- Job: keep chips out of the open top of a cable chain, at its last hinge before a moving carriage.
- Datum: the hinge's pin, x toward the carriage, z up, y from the middle.
- The chain's end piece has side cheeks whose outer faces are 412.3 mm apart. Each has M6 threads at x = -10 and 28, z = 28.
- The cheeks are 45 mm high above the pin up to x = 45, then slope down to where the cables leave.
- The last link's crossbars lie between x = -50 and -100. Link and end piece reach z = 45, and the link hinges downward only.
- No load but its own weight, on a carriage that brakes at up to 6 m/s².
- It is in view, and comes off to draw in cables.
- 60 a year.

This is a lid with two sides, so a shallow channel of laser-cut sheet with two bends does it. DC01 of 2 mm bends cleanly and takes paint well, and there is no load that asks for more.

The channel is 416.3 mm wide outside, so its sides lie on the cheeks. The top's underside is at z = 47, 2 mm above the link. As the link only hinges downward, that is enough.

It runs from x = -105 to 45. The first end reaches just past the crossbars, so the opening between them and the hinge is closed. The other stops where the cheeks begin to slope, and leaves the cables free.

The sides come down 34 mm, to z = 15. That puts 13 mm of sheet below the centres of the screw holes. Four M6 screws in 6.6 mm holes hold the hood; with those out, it lifts off.

The part in CadQuery (millimetres):

```python
"""Chain hood."""

import cadquery as cq

CLEAR = {4: 4.5, 6: 6.6, 8: 9, 10: 11, 12: 13.5, 16: 17.5, 20: 22}
CHAIN_W = 400
CHAIN_H = 90
LAP_OUT = CHAIN_W / 2
LINK_PLAY = 0.15
CHAIN_FOOT = 6
HOOD_T, HOOD_XS, HOOD_HALF, HOOD_SCREWS = 2, (-105, 45), LAP_OUT + LINK_PLAY + CHAIN_FOOT + 2, [(-10, 28), (28, 28)]  # about the moving end's pin
HOOD_PATH = [(HOOD_HALF, 15), (HOOD_HALF, CHAIN_H / 2 + 2 * HOOD_T), (-HOOD_HALF, CHAIN_H / 2 + 2 * HOOD_T), (-HOOD_HALF, 15)]
HOOD_INSIDE = [
    (-HOOD_HALF + HOOD_T, 15),
    (-HOOD_HALF + HOOD_T, CHAIN_H / 2 + HOOD_T),
    (HOOD_HALF - HOOD_T, CHAIN_H / 2 + HOOD_T),
    (HOOD_HALF - HOOD_T, 15),
]

# the folded sheet; the inner bend radius is one thickness
hood = (
    cq.Workplane("YZ", origin=(HOOD_XS[0], 0, 0))
    .polyline(HOOD_PATH + HOOD_INSIDE)
    .close()
    .extrude(HOOD_XS[1] - HOOD_XS[0])
)
hood = hood.edges("|X and >>Z[-2]").fillet(HOOD_T)
hood = hood.edges("|X and >Z").fillet(2 * HOOD_T)

# screw holes through both sides
holes = (
    cq.Workplane("XZ")
    .pushPoints(HOOD_SCREWS)
    .circle(CLEAR[6] / 2)
    .extrude(HOOD_HALF + HOOD_T, both=True)
)

result = hood.cut(holes)
```
